A driven carriage between two crossed slides. Datum: its centre, base top z 0; x along the lower slide; millimetres.

- Lower rails, 40 × 5.6 × 6: backs at y ±15.5, tops z 8.5, M2 from below at x 0, ±15, y ±13. One is pushed sideways for preload.
- Upper rails along y: backs x ±3.5, undersides z 25.5, M2 at (±6, ±15).
- Mating rails pass by: fixed ones at y ±3.5 to ±9.1, tops z 8.5; upper ones at x ±9.9 to ±15.5, undersides z 25.5.
- Ball nut, axis z 17: body 12 × 11.5, flange 24 (16 over flats), seated at x 16; four M3 on an 18 circle at ±30° and ±150°; must float 0.2. Screw diameter 6.
- Bearing cover, 20 wide: reaches x −16.1 at the stroke's end.
- Fixed stop pin, diameter 4, x −5.5, tip z 12: stops at ±6.5, 335 N.
- Carries a 4 × 12 pin at (0, 7), top z 34.
- Flag: M1.6 from below at (0, −17.8), (8, −17.8).
- Stay between z 3 and 25.5 outside the upper rails.
- 600 a year.

Everything crosses in this block, so it is milled from solid 6061-T6, 40 mm square, and anodised.

Below, a 31.2 mm channel holds the lower rails. The extra 0.2 mm lies behind the rail that four M2 set screws push. Above, the other rails lie against a 7 mm rib, eased 0.2 mm beside the pressed pin so that its swelling can't reach them.

The ball nut sits on a round seat 4 mm deep. Its 12.5 mm bore leaves 0.25 mm all round, so the nut finds the screw's line before it is tightened. On the other side a 4.5 mm relief passes over the bearing cover with 0.6 mm to spare, and 0.45 mm at the relief's rounded corners.

The stop slot is 17 mm long for ±6.5 mm on a 4 mm pin. It just fits between that relief and the nut's bore, with 1.5 and 1.3 mm of wall. The flag's threads run between the set screws. Four M1.6 holes lie in the same side.

The part in build123d (millimetres):

```python
"""Middle block."""

from math import cos, radians, sin
from build123d import *

PITCH = {1.6: 0.35, 2: 0.4, 2.5: 0.45, 3: 0.5, 4: 0.7, 5: 0.8}
RUN_OUT = 2  # pitches of drilled hole under a blind thread
LEAD_IN = 0.3
PRESS = 0.02  # off the diameter of a pin's seat
SMALL_TAP = 4.5  # depth of the flag's M1.6 threads
BLOCK, BLOCK_CHAMFER = 40, 1
LOWER_STOP = 6.5
RAIL_PAIR = 12
RAIL_H = 6
RAIL_HOLE_EDGE = 2.5
RAIL_HOLE_PITCH = 15
RAIL_TAP = 5
RIB_W, RIB_H = 7, 4
RELIEF = 0.5  # over and under the rails that pass by
PRELOAD_GAP = 0.2  # behind the rail that the set screws push
LOWER_RAIL_Z, UPPER_RAIL_Z = 2.5, 25.5
TRACK = RIB_W / 2 + RAIL_PAIR / 2
CHANNEL = RIB_W / 2 + RAIL_PAIR
INNER_LINE, OUTER_LINE = RIB_W / 2 + RAIL_HOLE_EDGE, CHANNEL - RAIL_HOLE_EDGE
RAIL_HOLES = (-RAIL_HOLE_PITCH, 0, RAIL_HOLE_PITCH)
LOWER_OUTER_HOLES = [(x, s * OUTER_LINE) for s in (-1, 1) for x in RAIL_HOLES]
UPPER_INNER_HOLES = [(s * INNER_LINE, y) for s in (-1, 1) for y in RAIL_HOLES[::2]]
STOP_PIN, STOP_PIN_L, STOP_SLOT_W = 4, 12, 4.3
LOWER_PIN_REACH, UPPER_PIN_REACH, PIN_HEADROOM = 3, 2, 0.4  # into the slot, and from the tip to its roof
LOWER_PIN_DEPTH, UPPER_PIN_DEPTH = (STOP_PIN_L - (RAIL_H + RELIEF - RIB_H) - reach for reach in (LOWER_PIN_REACH, UPPER_PIN_REACH))
LOWER_SLOT_DEPTH = LOWER_PIN_REACH + PIN_HEADROOM
EASE, EASE_L, EASE_R = 0.2, 12, 6
EASE_SPAN = RIB_W + 2 * (EASE_R - EASE)
STOP_PIN_AT = (-5.5, 0)
MIDDLE_Z0, MIDDLE_Z1 = 3.5, UPPER_RAIL_Z - RELIEF
AXIS_Z = 17
NUT_SLOT_W, NUT_SLOT_DEPTH, NUT_SEAT_D, NUT_SEAT_DEPTH = 24.6, 3, 24.5, 4
NUT_BORE = 12.5  # the nut floats 0.2 each way on its screws until it has found the ball screw's line
NUT_BORE_DEPTH, SCREW_BORE, NUT_TAP = 11.7, 7, 7.5
LOWER_PRELOAD, LOWER_PRELOAD_Z = [8 * (k - 1.5) for k in range(4)], 6
SIDE_HOLES, SIDE_HOLE_Z, SIDE_TAP = [10 * (k - 1.5) for k in range(4)], 14, 3
UPPER_PIN_AT = (0, 7)  # beside the screw bore
NOSE_RELIEF, NOSE_RELIEF_W, NOSE_RELIEF_R = 4.5, 24.6, 3.2  # passes over the bearing cover at the end of the stroke
FLANGE_PCD = 18
FLANGE_HOLES = [(FLANGE_PCD / 2 * cos(radians(a)), FLANGE_PCD / 2 * sin(radians(a))) for a in (30, 150, 210, 330)]
FLAG_Y = -17.8
FLAG_SCREWS = [(0, FLAG_Y), (8, FLAG_Y)]
ON_FLOOR = (Align.CENTER, Align.CENTER, Align.MIN)
HANGING = (Align.CENTER, Align.CENTER, Align.MAX)


def level(z):
    return Plane.XY.offset(z)


def underside(z, points):
    """Places on a face that looks down."""
    return [Location((x, y, z), (180, 0, 0)) for x, y in points]


def end_face(x, z, way=1):
    """A face square to x that looks toward way, with its own y upright."""
    return Plane((x, 0, z), x_dir=(0, way, 0), z_dir=(way, 0, 0))


def drilled(d, depth):
    Cylinder(d / 2, depth, align=HANGING, mode=Mode.SUBTRACT)


def seat(d, depth, lead=LEAD_IN):
    """A bore with a lead-in chamfer."""
    drilled(d, depth)
    Cone(d / 2, d / 2 + lead, lead, align=HANGING, mode=Mode.SUBTRACT)


def pin_seat(d, depth):
    """A reamed press fit with a flat floor, on which the pin is pressed home."""
    seat(d - PRESS, depth)


def tapped(d, depth):
    """A blind thread and the drilled hole under it."""
    drilled(d, depth)
    drilled(d - PITCH[d], depth + RUN_OUT * PITCH[d])


def lips(part, along, z, *sides):
    """The straight edges along X or Y at height z that lie so far to the side."""
    return [e for e in part.edges().filter_by(along) if abs(e.center().Z - z) < 1e-3
            and any(abs((e.center().Y if along == Axis.X else e.center().X) - side) < 1e-3 for side in sides)]


def make_idle_block():
    """The block before it is cut for the ball nut, the bearing cover and the flag."""
    ceiling, top = LOWER_RAIL_Z + RAIL_H, UPPER_RAIL_Z + RIB_H
    with BuildPart() as block:
        with BuildSketch(level(MIDDLE_Z0)) as plan:
            Rectangle(BLOCK, BLOCK)
            chamfer(plan.vertices(), BLOCK_CHAMFER)
        extrude(amount=MIDDLE_Z1 - MIDDLE_Z0)
        with Locations(level(MIDDLE_Z1)):  # seats and rib of the cross slide
            Box(2 * TRACK, BLOCK, RELIEF, align=ON_FLOOR)
            Box(RIB_W, BLOCK, RELIEF + RIB_H, align=ON_FLOOR)
        with Locations((0, -PRELOAD_GAP / 2, ceiling)):  # channel of the lower slide
            Box(BLOCK, 2 * CHANNEL + PRELOAD_GAP, RAIL_H, align=HANGING, mode=Mode.SUBTRACT)
        with Locations(level(ceiling)):
            Box(BLOCK, 2 * TRACK, RELIEF, align=ON_FLOOR, mode=Mode.SUBTRACT)
        chamfer(lips(block, Axis.X, MIDDLE_Z0, -CHANNEL - PRELOAD_GAP, CHANNEL) + lips(block, Axis.Y, top, -RIB_W / 2, RIB_W / 2), LEAD_IN)
        with BuildSketch(level(ceiling + RELIEF)), Locations(STOP_PIN_AT):  # hard stop
            SlotOverall(STOP_PIN + 2 * LOWER_STOP, STOP_SLOT_W)
        extrude(amount=LOWER_SLOT_DEPTH, mode=Mode.SUBTRACT)
        with BuildSketch(level(top)), Locations(UPPER_PIN_AT), GridLocations(EASE_SPAN, 0, 2, 1):
            SlotCenterToCenter(EASE_L, 2 * EASE_R, rotation=90)
        extrude(amount=-RIB_H, mode=Mode.SUBTRACT)
        with Locations(level(top)), Locations(UPPER_PIN_AT):
            pin_seat(STOP_PIN, UPPER_PIN_DEPTH)
        with Locations(underside(ceiling, LOWER_OUTER_HOLES)):
            tapped(2, RAIL_TAP)
        with Locations(level(UPPER_RAIL_Z)), Locations(UPPER_INNER_HOLES):
            tapped(2, RAIL_TAP)
        with Locations(Plane.XZ.offset(BLOCK / 2)):
            with Locations([(x, LOWER_PRELOAD_Z) for x in LOWER_PRELOAD]):
                drilled(2, BLOCK / 2 - CHANNEL)
            with Locations([(x, SIDE_HOLE_Z) for x in SIDE_HOLES]):
                tapped(1.6, SIDE_TAP)
    return block.part


with BuildPart() as block:
    add(make_idle_block())
    with BuildSketch(), Locations((NOSE_RELIEF - BLOCK / 2, 0)):
        RectangleRounded(BLOCK, NOSE_RELIEF_W, NOSE_RELIEF_R, align=(Align.MAX, Align.CENTER))
    extrude(amount=MIDDLE_Z1, mode=Mode.SUBTRACT)
    with Locations(end_face(BLOCK / 2, AXIS_Z)):
        Box(NUT_SLOT_W, BLOCK, NUT_SLOT_DEPTH, align=HANGING, mode=Mode.SUBTRACT)
        drilled(NUT_SEAT_D, NUT_SEAT_DEPTH)
    with Locations(end_face(BLOCK / 2 - NUT_SEAT_DEPTH, AXIS_Z)):  # seat of the 0601 ball nut
        seat(NUT_BORE, NUT_BORE_DEPTH)
        drilled(SCREW_BORE, BLOCK)
        with Locations(FLANGE_HOLES):
            tapped(3, NUT_TAP)
    with Locations(underside(MIDDLE_Z0, FLAG_SCREWS)):
        tapped(1.6, SMALL_TAP)

result = block.part
```
